This shaft brings a belt's torque to a removable wire cutter at the front of the machine. Depths run rearward from the front plate's face.

- Cutter: its 15 mm shaft ends in a tang 5.94 mm thick, 0.5 mm off the axis, reaching depth 7.5 mm. The shaft's shoulder is at depth 0. The cutter is pushed on from the front.
- Front bearing: 17 × 30 × 7 mm, depth 5 to 12 mm, in the front plate.
- Rear bearing: 15 × 28 × 7 mm, depth 92 to 99 mm; a spring pushes it forward.
- Sensor hub: 17 mm bore, depth 36.5 to 46.5 mm, put on from the rear and turned to adjust.
- Pulley: 15 mm bore with a 5 mm keyway, depth 103.5 to 131.5 mm, belt centred at 113.5 mm.
- Load: 20.4 N m at a stall (the motor's holding torque, 8.5 N m × 48 / 20 teeth), reversing at every stroke, 7,500 strokes an hour. Belt pull 20.4 / 0.0382 = 534 N.
- One per machine, 500 a year.

Torque enters at a key and leaves at a tang, and reverses all day. The tang's ends press with about 20.4 N m / 13 mm = 1,570 N, so the slot that takes them is induction-hardened to 52 HRC. The rest stays soft C45, turned from both ends, with the seats ground.

The slot is 6 mm wide and 0.5 mm off the axis like the tang, so the cutter couples in one position only. Its floor, at 8 mm, leaves the tang 0.5 mm. The shaft begins at 1 mm, clear of the cutter's shoulder.

A 21 mm collar, 8 mm long, backs the front bearing. Behind it the shaft drops to 16.97 mm, so the sensor hub slides on, and at 92 mm to 15 mm, which makes the rear bearing's shoulder. Reliefs at the shoulders let the rings seat.

The keyseat is 20 mm long and 3 mm deep. The key's 2,720 N on 15 × 3 mm gives 60 MPa. The belt bends the shaft at the rear bearing by 534 × 18 / 331 = 29 MPa.

The model, in build123d:

```python
"""Drive shaft. z is the depth behind the front plate's face. The slot takes the cutter's tang."""

import math
from build123d import *

PLATE_T = 12
PILLAR_L = 80
MOTOR_PLATE_T = 10
MOTOR_PLATE_Y = PLATE_T + PILLAR_L
MOTOR_Y = MOTOR_PLATE_Y + MOTOR_PLATE_T
BELT_PITCH, PULLEY_FLANGE = 5, 1.5
HTD = dict(width=15, back=1.17, land=0.57, tooth=[(0.58, 1.94), (1.07, 1.6), (1.4, 0.97), (1.6, 0)], groove=(3.3, 3.05, 2.16, 1.48), hub_l=8)
BELT_Y = MOTOR_Y + 11.5  # the pulleys overhang the motor plate, so that the belts come off rearward
CUTTER_TEETH, CUTTER_BELT_ANGLE = (48, 20, 75), 183.5
CRANK_OPEN = 50
TANG_W, TANG_Y, DRIVE_COLLAR = 6, (1, 8), (21, 8)
TANG_OFFSET = 0.5
BEARING = {608: (8, 22, 7), 624: (4, 13, 5), 6900: (10, 22, 6), 6902: (15, 28, 7), 6903: (17, 30, 7)}  # ISO 15
JOURNAL = 0.005
RELIEF = (1.1, 0.2)
EDGE = 0.5
ROOT_R = 0.5  # inside corners of pieces that are hardened


def lathe(*points):
    """Half a section, as (radius, z), to revolve about z."""
    with BuildSketch(Plane.XZ) as half:
        Polygon(*points, align=None)
    return half.sketch


def stepped(start, *steps, edge=EDGE, relieved=()):
    """Half the section of a shaft that begins at start; each step is (diameter, z of its end). Ends and shoulders are chamfered; those at the levels in relieved have a groove."""
    points = [(0, start), (steps[0][0] / 2 - edge, start), (steps[0][0] / 2, start + edge)]
    for (d, z), (next_d, _) in zip(steps, steps[1:]):
        small, large, way = min(d, next_d) / 2, max(d, next_d) / 2, 1 if next_d > d else -1
        foot = [(small, z - way * RELIEF[0]), (small - RELIEF[1], z - way * RELIEF[0]), (small - RELIEF[1], z)] if z in relieved else [(small, z)]
        rim = [(large - 0.3, z), (large, z + way * 0.3)] if large - small > 0.9 else [(large, z)]
        points += (foot + rim)[::way]
    d, end = steps[-1]
    return lathe(*points, (d / 2, end - edge), (d / 2 - edge, end), (0, end))


def keyseat(shaft_d, width, depth, length, z):
    """A DIN 6885 seat on the +x side of a shaft along z."""
    with BuildSketch(Plane.YZ.offset(shaft_d / 2 - depth)) as seat:
        with Locations((0, z)):
            SlotOverall(length, width, rotation=90)
    extrude(seat.sketch, amount=depth, mode=Mode.SUBTRACT)


def pitch_radius(teeth):
    return teeth * BELT_PITCH / (2 * math.pi)


def belt_layout(teeth):
    """Centre distance, slant of the runs in radians, and the angle of a groove on the driven and on the motor pulley."""
    r1, r2, centres = pitch_radius(teeth[0]), pitch_radius(teeth[1]), 100
    for _ in range(20):
        slant = math.asin((r1 - r2) / centres)
        centres = (teeth[2] * BELT_PITCH - r1 * (math.pi + 2 * slant) - r2 * (math.pi - 2 * slant)) / (2 * math.cos(slant))
    beyond = (BELT_PITCH / 2 - centres * math.cos(slant)) % BELT_PITCH
    return centres, slant, 90 - math.degrees(slant - BELT_PITCH / 2 / r1), 90 - math.degrees(slant + beyond / r2)


def pulley_middle(form):
    """From a pulley's hub face to the middle of its belt."""
    return form["hub_l"] + PULLEY_FLANGE + form["width"] / 2 + 1


CUTTER_CENTRES, _, CUTTER_GROOVE, CUTTER_MOTOR_GROOVE = belt_layout(CUTTER_TEETH)
DRIVE_TURN = CUTTER_BELT_ANGLE + CUTTER_GROOVE - 180
CUTTER_PULLEY_Y = BELT_Y + pulley_middle(HTD)
DRIVE_KEY_Y = CUTTER_PULLEY_Y - 14
KEY_L = 20

with BuildPart() as shaft:
    revolve(stepped(TANG_Y[0], (17 + JOURNAL, PLATE_T), (DRIVE_COLLAR[0], PLATE_T + DRIVE_COLLAR[1]), (16.97, MOTOR_PLATE_Y), (15 + JOURNAL, MOTOR_PLATE_Y + BEARING[6902][2]), (14.99, CUTTER_PULLEY_Y),
                    relieved=(PLATE_T, PLATE_T + DRIVE_COLLAR[1], MOTOR_PLATE_Y)), Axis.Z)
    keyseat(15, 5, 3, KEY_L, DRIVE_KEY_Y)
    with BuildSketch(Plane.YZ.rotated((0, 0, DRIVE_TURN - CRANK_OPEN))):
        with Locations((-TANG_OFFSET, 0)):
            RectangleRounded(TANG_W, 2 * TANG_Y[1], ROOT_R)
    extrude(amount=DRIVE_COLLAR[0] / 2, both=True, mode=Mode.SUBTRACT)

result = shaft.part
```
